Sixty times a year this part closes the switch box at the back of a flameproof hull. The box's rim measures 320 × 202 mm round a window of 264 × 146 mm with 12 mm corners; an O-ring groove runs 12 mm outside the window, 4 mm wide, and sixteen M6 threads lie 8 mm in from the rim's edges, 60 mm apart about the middle of each side: five on each long side, three on each short one. Switches inside come within 26 mm of the joint face. It must hold 15 bar at the proof test and stay flat enough at 10 bar to keep its flame path, which for gas group IIC is at least 25 mm long with a gap of 0.18 mm at most. Service staff must get it off when grease has made it stick.

A spigot 18 mm long enters the window with 0.1 mm of play. It gives 16.5 mm of flame path, and the flat face up to the groove adds 9.5 mm: 26 mm in all. The gap needs close tolerances: with the sides of spigot and window at ±0.025 mm each, the play could reach 0.2 mm, and a cover that hangs on its spigot has all of it at the top, 0.02 mm over the limit. If it also lies to one side and slightly turned, the gap at the opposite corner can be up to 1.09 times the play. So the spigot's sides and corners are held to ±0.01 mm, and the same is asked of the box's designer for the window. Together they keep the play between 0.06 and 0.14 mm and the gap at the corners within 0.16 mm. Both are needed: with the window at ±0.025 mm the play could still reach 0.17 mm, too much for the corners. The switches stay 8 mm away.

The spigot is left nearly solid, so the middle is 29 mm thick. As a strip resting on the long screw rows, 186 mm apart, it bends about 0.11 mm at 10 bar. The 16 mm plate alone would bend six times as far. A 5 mm pocket in the spigot's end saves 0.4 kg.

At 15 bar the screws share about 73 kN, or 4.6 kN each. Their heads are sunk in counterbores. Four M6 jacking threads near the corners push a stuck cover off square.

It is milled from 6061 plate, with spigot and joint face cut in one set-up to keep them square to each other. The spigot's sides get a light last cut and are measured at 20 °C, as 264 mm of aluminium grows 0.006 mm per degree.

CAD program (build123d, mm):

```python
"""Rear cover."""

from build123d import *

SIDES = (-1, 1)
CLEAR = {3: 3.4, 4: 4.5, 5: 5.5, 6: 6.6, 8: 9, 12: 13}
COUNTERBORE = {4: (8, 4.5), 6: (11, 6.5), 8: (15, 8.5)}  # diameter, depth
FLAME_GAP = 0.1  # whole play, on the spigot's width and on its height; IEC 60079-1 group IIC allows 0.18
LEAD_IN, EDGE = 1, 0.5
WINDOW_R = 12
COVER_SPIGOT = 18
REAR_BOX_W = 320
REAR_BOX_H = 202
REAR_BOX_WALL = 28
REAR_WINDOW = (REAR_BOX_W - 2 * REAR_BOX_WALL, REAR_BOX_H - 2 * REAR_BOX_WALL)
REAR_COVER_T, REAR_COVER_RIM, REAR_COVER_POCKET, REAR_SCREW_EDGE = 16, 12, 5, 8
REAR_SCREWS = [(x, s * (REAR_BOX_H / 2 - REAR_SCREW_EDGE)) for x in (-120, -60, 0, 60, 120) for s in SIDES] \
    + [(s * (REAR_BOX_W / 2 - REAR_SCREW_EDGE), y) for y in (-60, 0, 60) for s in SIDES]
REAR_JACKING = [(x, s * (REAR_BOX_H / 2 - REAR_SCREW_EDGE)) for x in (-145, 145) for s in SIDES]
UP, DOWN = (Align.CENTER, Align.CENTER, Align.MIN), (Align.CENTER, Align.CENTER, Align.MAX)


def on(z, points):
    """Places on a face that looks up."""
    return Locations(*[(x, y, z) for x, y in points])


def bore(d, depth):
    Cylinder(d / 2, depth, align=DOWN, mode=Mode.SUBTRACT)


def counterbored(d, through):
    bore(CLEAR[d], through)
    bore(*COUNTERBORE[d])


def rims(part, d, z):
    """The round edges of that diameter at that height."""
    return [e for e in part.edges().filter_by(GeomType.CIRCLE) if abs(2 * e.radius - d) < 1e-3 and abs(e.arc_center.Z - z) < 1e-3]


def break_mouths(part, z, *diameters):
    """Breaks the edges of those holes in the face at that height."""
    chamfer([edge for d in diameters for edge in rims(part, d, z)], EDGE)


with BuildPart() as cover:
    Box(REAR_BOX_W, REAR_BOX_H, REAR_COVER_T, align=UP)
    chamfer(cover.edges().filter_by(Plane.XY), EDGE)
    with BuildSketch():
        RectangleRounded(*(v - FLAME_GAP for v in REAR_WINDOW), WINDOW_R - FLAME_GAP / 2)  # sides and corners held to plus or minus 0.01
    extrude(amount=-COVER_SPIGOT)
    chamfer(cover.faces().sort_by(Axis.Z)[0].edges(), LEAD_IN)
    with BuildSketch(Plane.XY.offset(-COVER_SPIGOT)):
        RectangleRounded(*(v - 2 * REAR_COVER_RIM for v in REAR_WINDOW), WINDOW_R)
    extrude(amount=REAR_COVER_POCKET, mode=Mode.SUBTRACT)
    with on(REAR_COVER_T, REAR_SCREWS):
        counterbored(6, REAR_COVER_T)
    with on(REAR_COVER_T, REAR_JACKING):
        bore(6, REAR_COVER_T)
    break_mouths(cover, REAR_COVER_T, COUNTERBORE[6][0], 6)

result = cover.part
```
